We need 32 of these a year: the pivots of a small rover's suspension arms.

Count from the middle of the pin's length. A nylon block fills the middle, 41.5 mm long. On each side of it stands one leg of a suspension arm, from 21 to 27 mm. All bores are 3.2 mm. The arm swings through 41°, slowly and often, in dust and dew, without grease.

The pin must stay in place by itself, yet come out with hand tools in the field. Some pins are drawn endwise through a 5 mm hole in a neighbouring plate.

Worst load is 130 N across the pin, with the whole rover on one wheel. Fore-and-aft forces go from leg to block, not into the pin.

Bores of 3.2 mm call for a 3 mm pin. Bending loads it most. If one leg takes all 130 N, its middle is 3.25 mm from the block's edge, and 130 N × 3.25 mm / 2.65 mm³ = 160 MPa. Shear is only 130 N / 7.1 mm² = 18 MPa. Even soft stainless steel 303 holds to about 190 MPa, and drawn bar to more, so strength doesn't decide the material. Corrosion does, so the pin is stainless steel 303, which also turns cleanly. It is cut from 3 mm bright bar, and its running surface needs no machining.

A head would stop it being drawn out either way, so both ends are alike. Each has a groove 2.3 mm in diameter and 0.65 mm wide for a standard E-clip. The grooves start 27.15 mm from the middle, which leaves 0.15 mm between leg and clip. The clips only keep the pin from wandering.

The length is 58 mm, so 1.2 mm of metal, chamfer included, stands outside each groove to back the clip. Chamfers of 0.3 mm lead the pin through three bores in a row. With its clips off, it passes the 5 mm hole.

The model, in build123d:

```python
"""Hinge pin."""

from build123d import *

PIN_D = 3
PIN_L = 58
PIN_GROOVE_D = 2.3
PIN_GROOVE_W = 0.65
PIN_GROOVE_Z = 27.15
SIDES = 1, -1

with BuildPart() as pin:
    Cylinder(PIN_D / 2, PIN_L)
    chamfer(pin.edges().filter_by(GeomType.CIRCLE), 0.3)
    with Locations(*[(0, 0, side * (PIN_GROOVE_Z + PIN_GROOVE_W / 2)) for side in SIDES]):
        Cylinder(PIN_D, PIN_GROOVE_W, mode=Mode.SUBTRACT)
        Cylinder(PIN_GROOVE_D / 2, PIN_GROOVE_W)

result = pin.part
```
